This is the load-carrying floor of a desktop stapler, 100,000 a year, used indoors. x runs forward, z up from the desk.

- **Base shell:** its rim surrounds the part, whose top lies at z 17.5. Posts round the screws carry it at z 15.5, each with a recess 5.6 mm wide and 1.6 mm deep, and ribs under its middle 17 mm help, reaching z 12.5 at x 53 and 74 and z 15.5 at x 142, 162 and 182. Under its sides the ribs reach z 7.2. Inside half-width is 17.2 mm up to x 57, blending to 21.2 mm from x 97 (a slope with corners at x 66 and 88, rounded to 100 mm); inside ends are at x 12.8 and 217.8. M3 screws come from below at x 25 and 200 and end at z 17.3.
- **Uprights:** foot 20.8 mm wide, corner radius 3.6, x 36.5 to 71.5, underside at z 14.5. 4 mm rivets at x 43 and 64.
- **Anvil:** centred at x 145.7, underside at z 17.5. 3 mm rivets at y ±13.6. Its back swells 1.2 mm downward over 6.7 × 16.5 mm.
- **Paper guide:** 11 mm long, sole 16.2 mm wide at z 14.5, centre moving from x 85.5 to 125.5. Its key is 4.7 mm wide and reaches 11.5 mm behind and 4.5 mm ahead of centre. Mark margins of 20 to 50 mm.

Load: 490 N down on the anvil, with 18.6 N·m at x 64.

Bending at x 64 decides the section. A flat 2 mm plate, 33.6 mm wide less a rivet hole, has a modulus of 19.7 mm³ and would see 945 MPa. So I press it from 2 mm S355 with a flange down each whole side, 10 mm deep overall, which I estimate brings it to about 225 MPa, sunk track included. The flanges follow the shell's curve with 0.4 mm of play.

A track sunk 3 mm, with a floor of 102 × 17 mm, takes both uprights and guide. Its 5 mm slot runs from x 74 to 130, and its ends stop the guide. Fourteen ticks, 0.2 mm deep, stand beside it every 5 mm.

An 8.5 × 17.5 mm window clears the anvil's back, so the anvil lies flat. At the two screws, collars drawn 1.3 mm down give 3.3 mm of thread. A progressive die does most of this; a second die wipes the curved flanges down. Then it is painted, with the threads plugged.

The part in CadQuery (millimetres):

```python
"""Deck."""

import cadquery as cq

BASE_HALF = 23.5
BASE_REAR_HALF = 19.5
BASE_STEP = (66, 88)
DECK_TOP = 17.5
BASE_WALL = 2.3
BASE_SCREWS = (25, 200)
COLLAR = 1.3
DECK_T, DECK_R, DECK_PLAY, DECK_ENDS = 2, 1.6, 0.4, (14, 217.1)
DECK_BOTTOM = DECK_TOP - 10  # its flanges follow the shell's walls from end to end, and carry the uprights' moment
TRACK_ENDS, TRACK_HALF, TRACK_R, TRACK_DEPTH = (34, 136), 8.5, 2, 3
TRACK_Z = DECK_TOP - TRACK_DEPTH
TICKS, TICK_Y, TICK, TICK_DEPTH = range(96, 127, 5), 4.8, (0.7, 4.6), 0.2  # margins of 50 to 20 mm
ANVIL_X = 145.7
ANVIL_RIVET_Y = 13.6
ANVIL_WINDOW = (8.5, 17.5, 3)  # in the deck, for the swelling on the anvil's back
RIVET_HOLE = 3.1
GUIDE_X = 85.5
GUIDE_TRAVEL = 40
SLOT_WIDTH = 5
GUIDE_KEY = (-11.5, 4.5)  # long enough not to cock when the guide is pushed on one side
BRACKET_RIVETS, BRACKET_RIVET_D = (43, 64), 4


def both_sides(corners):
    return corners + [(x, -y) for x, y in reversed(corners)]


def rounded_rect(length, width, radius):
    return cq.Sketch().rect(length, width).vertices().fillet(radius)


def emboss(x, z, length, width, radius, height):
    """A flat-topped form with 45 degree walls, pressed downwards from z."""
    return (
        cq.Workplane(cq.Plane((x, 0, z), (1, 0, 0), (0, 0, -1)))
        .placeSketch(rounded_rect(length + 2 * height, width + 2 * height, radius + height))
        .extrude(height, taper=45)
    )


def guide_slot():
    rear, front = GUIDE_X + GUIDE_KEY[0], GUIDE_X + GUIDE_TRAVEL + GUIDE_KEY[1]
    return (
        cq.Workplane("XY", origin=((rear + front) / 2, 0, DECK_TOP))
        .placeSketch(rounded_rect(front - rear, SLOT_WIDTH, 1))
        .extrude(-10)
    )


def deck_plan(inset, rear, front):
    narrow, wide = (half - BASE_WALL - DECK_PLAY - inset for half in (BASE_REAR_HALF, BASE_HALF))
    corners = both_sides([(rear, narrow), (BASE_STEP[0], narrow), (BASE_STEP[1], wide), (front, wide)])
    return cq.Sketch().polygon(corners + corners[:1]).vertices("not (<X or >X)").fillet(100)


def deck_body(inset):
    """The deck's channel as a long solid, or the room between its flanges."""
    return (
        cq.Workplane("XY", origin=(0, 0, DECK_TOP - inset))
        .placeSketch(deck_plan(inset, -20, 250))
        .extrude(-30)
        .faces(">Z")
        .edges("not |Y")
        .fillet(DECK_R + DECK_T - inset)
    )


rear, front = DECK_ENDS
side = (
    cq.Workplane("XY", origin=(rear, 0, DECK_BOTTOM))
    .box(front - rear, 2 * BASE_HALF, DECK_TOP - DECK_BOTTOM, centered=(False, True, False))
    .edges("<Z and |Y")
    .fillet(2)
)
deck = deck_body(0).cut(deck_body(DECK_T)).intersect(side)

track = (TRACK_ENDS[1] - TRACK_ENDS[0], 2 * TRACK_HALF, TRACK_R, TRACK_DEPTH)
deck = deck.union(emboss(sum(TRACK_ENDS) / 2, DECK_TOP - DECK_T, *track))
deck = deck.cut(emboss(sum(TRACK_ENDS) / 2, DECK_TOP, *track))

deck = deck.cut(guide_slot())
rivet_holes = (
    cq.Workplane("XY", origin=(0, 0, DECK_TOP))
    .pushPoints([(x, 0) for x in BRACKET_RIVETS])
    .circle(BRACKET_RIVET_D / 2 + 0.05)
    .extrude(-10)
)
anvil_holes = (
    cq.Workplane("XY", origin=(0, 0, DECK_TOP))
    .pushPoints([(ANVIL_X, ANVIL_RIVET_Y), (ANVIL_X, -ANVIL_RIVET_Y)])
    .circle(RIVET_HOLE / 2)
    .extrude(-10)
)
anvil_window = (
    cq.Workplane("XY", origin=(ANVIL_X, 0, DECK_TOP))
    .placeSketch(rounded_rect(*ANVIL_WINDOW))
    .extrude(-10)
)
deck = deck.cut(rivet_holes).cut(anvil_holes).cut(anvil_window)

ticks = (
    cq.Workplane("XY", origin=(0, 0, TRACK_Z))
    .pushPoints([(x, y) for x in TICKS for y in (TICK_Y, -TICK_Y)])
    .rect(*TICK)
    .extrude(-TICK_DEPTH)
)
deck = deck.cut(ticks)

screws = [(x, 0) for x in BASE_SCREWS]
collars = (
    cq.Workplane("XY", origin=(0, 0, DECK_TOP - DECK_T))
    .pushPoints(screws)
    .circle((3 + DECK_T) / 2)
    .extrude(-COLLAR)
)
screw_holes = cq.Workplane("XY", origin=(0, 0, DECK_TOP)).pushPoints(screws).circle(3 / 2).extrude(-10)
deck = deck.union(collars).cut(screw_holes)

result = deck
```
